A mower's exhaust tail pipe needs a support on the deck, behind the muffler. The pipe is stainless tube, 28 mm across, and runs level from front to rear, with its axis 129 mm above the deck. The deck has two M6 nuts, 52 mm apart across the machine and centred under the pipe. The pipe may be held anywhere from 10 to 40 mm behind the line of the nuts.

The pipe weighs 0.35 kg. Engine shake can reach ten times its weight, so allow 35 N at the pipe in any direction. The pipe gets too hot for paint or plastic, and is to be fixed to the support for good. One per machine, 300 machines a year.

The support joins a hot stainless pipe for good, so it is stainless 304 too: the two can be TIG-welded, and neither needs paint. It is one 3 mm piece, laser-cut and bent once into an upright and a foot.

The upright has a 28.3 mm hole for the pipe, 129 mm above the deck and 21 mm behind the nuts. The shake along the pipe is the hard direction, since it bends the sheet the weak way: 35 N x 129 mm = 4.5 N m. So the upright is 70 mm wide at the bottom, where that makes 43 MPa, and tapers toward the pipe, where there is little bending.

The foot is 30 mm deep and has two 6.6 mm holes over the nuts. The corners at the top are rounded to 15 mm and those of the foot to 6 mm, so that they don't cut hands or leads.

The model, in build123d:

```python
"""Pipe stay. The origin lies on top of the deck, under the pipe's axis and in the upright's rear face, 21 mm behind the line
of the nuts. The front is toward -y, and z points up."""

from math import acos, degrees, tan
from build123d import *

SIDES = (1, -1)  # left, right: the order of all paired copies
SEAM_GAP = 0.05  # root gap of a welded corner
DECK_T = 3
DECK_Z = 141
PIPE_X = 110
PIPE_Z = 270
PIPE_D = 28
PIPE_STAY_Y = 268
PIPE_STAY_W = 70
PIPE_STAY_FOOT = 30
PIPE_STAY_SPAN = 52
CLEARANCE = {3: 3.4, 4: 4.5, 5: 5.5, 6: 6.6, 8: 9, 10: 11, 12: 13.5}


def seat(origin, z_dir, x_dir=None):
    """The place at origin whose z points along z_dir."""
    return Plane(origin=origin, x_dir=x_dir, z_dir=z_dir).location


def sided(point, side=-1):
    return Vector(side * point.X, point.Y, point.Z)


def opposite(corners):
    return [sided(Vector(c)) for c in corners]


def whole(corners):
    """A facet that crosses the middle, from its left half."""
    return [*map(Vector, corners), *opposite(corners[::-1])]


def rim(loop):
    return list(zip(loop, loop[1:] + loop[:1]))


def facet_normal(loop):
    return sum((a.cross(b) for a, b in rim(loop)), Vector()).normalized()


def folded(facets, t, outward, seams=(), lands=(), rounds=(), radius=None):
    """Sheet of thickness t under its outer facets, the first of which faces outward. Two facets that share an edge are
    joined by a bend. An edge shared with one of seams is an open corner for a weld, and a free edge that lies in one of
    the planes lands stands on it. rounds: (corner, radius) pairs."""
    radius = radius or t
    loops = [[Vector(c) for c in facet] for facet in (*facets, *seams)]
    if facet_normal(loops[0]).dot(Vector(outward)) < 0:
        loops[0].reverse()
    for k in range(1, len(loops)):
        if any(edge in rim(earlier) for earlier in loops[:k] for edge in rim(loops[k])):
            loops[k].reverse()
    solids, bends = [], {}
    for i, loop in enumerate(loops[: len(facets)]):
        n, edges = facet_normal(loop), []
        for a, b in rim(loop):
            along = (b - a).normalized()
            inward, back, bend = n.cross(along), 0, None
            j = next((j for j, other in enumerate(loops) if (b, a) in rim(other)), None)
            if j is not None:
                beyond = facet_normal(loops[j])
                angle, convex = acos(n.dot(beyond)), beyond.dot(inward) < 0
                if j < len(facets):
                    back, bend = (radius + t * convex) * tan(angle / 2), (j, angle, convex)
                else:
                    back = t * convex * tan(angle / 2) + SEAM_GAP
            else:
                for land in lands:
                    if inward.dot(land.z_dir) > 1e-3 and all(abs((p - land.origin).dot(land.z_dir)) < 1e-3 for p in (a, b)):
                        back = max(0, t * n.dot(land.z_dir)) / inward.dot(land.z_dir) + SEAM_GAP
            edges.append((a, along, inward, back, bend))
        corners, starts, ends = [], [], []
        for (_, along0, in0, back0, bend0), (a, along, in1, back, bend) in zip(edges[-1:] + edges, edges):
            if along0.cross(along).length > 1e-4:
                c = in0.dot(in1)
                step = [a + (in0 * (back0 - c * back) + in1 * (back - c * back0)) / (1 - c * c)]
            elif bend or bend0:  # a relief beside a flange that ends inside the edge
                wide, deep = along * (1.5 * t), in1 * (max(back, back0) + t)
                step = [a - wide, a - wide + deep, a + deep, a + in1 * back] if bend else [a + in1 * back0, a + deep, a + wide + deep, a + wide]
            else:
                step = [a + in1 * back0, a + in1 * back]
            corners += step
            ends.append(step[0])
            starts.append(step[-1])
        face = Face(Wire.make_polygon(corners))
        for corner, r in rounds:
            if Vector(corner) in loop:
                face = face.fillet_2d(r, [face.vertices().sort_by_distance(Vector(corner))[0]])
        solids.append(Solid.extrude(face, -n * t))
        for (_, along, _, _, bend), start, end in zip(edges, starts, ends[1:] + ends[:1]):
            if bend:
                bends.setdefault(frozenset((i, bend[0])), []).append((start, end, along, n, *bend[1:]))
    for (start, end, along, n, angle, convex), (far_end, far_start, *_) in bends.values():
        a = start + along * max(0, (far_start - start).dot(along))
        b = end + along * min(0, (far_end - end).dot(along))
        axis = Axis(a - n * (radius + t), along) if convex else Axis(a + n * radius, -along)
        solids.append(Solid.revolve(Face(Wire.make_polygon([a, b, b - n * t, a - n * t])), degrees(angle), axis))
    return solids[0].fuse(*solids[1:], tol=1e-4).clean() if solids[1:] else solids[0]


def pierce(places, d, depth=8):
    """Cutters for round holes along the z of each place."""
    return [place * Solid.make_cylinder(d / 2, 2 * depth, Plane.XY.offset(-depth)) for place in places]


PIPE_STAY_PLACE = Pos(PIPE_X, PIPE_STAY_Y, DECK_Z)
PIPE_STAY_SEATS = [PIPE_STAY_PLACE * Pos(k * PIPE_STAY_SPAN / 2, 9 - PIPE_STAY_FOOT, DECK_T) for k in SIDES]

half, eye, rise = PIPE_STAY_W / 2, PIPE_D / 2 + 8, PIPE_Z - DECK_Z
post = whole([(half, 0, 0), (half, 0, 20), (eye, 0, rise + eye)])
foot = whole([(half, 0, 0), (half, -PIPE_STAY_FOOT, 0)])
with BuildPart() as stay:
    add(folded([post, foot], DECK_T, (0, 1, 0), rounds=[*((p, 15) for p in post[2:4]), *((p, 6) for p in foot[1:3])]))
    add(pierce([seat((0, 0, rise), (0, 1, 0))], PIPE_D + 0.3), mode=Mode.SUBTRACT)
    add(pierce([PIPE_STAY_PLACE.inverse() * p for p in PIPE_STAY_SEATS], CLEARANCE[6]), mode=Mode.SUBTRACT)

result = stay.part
```
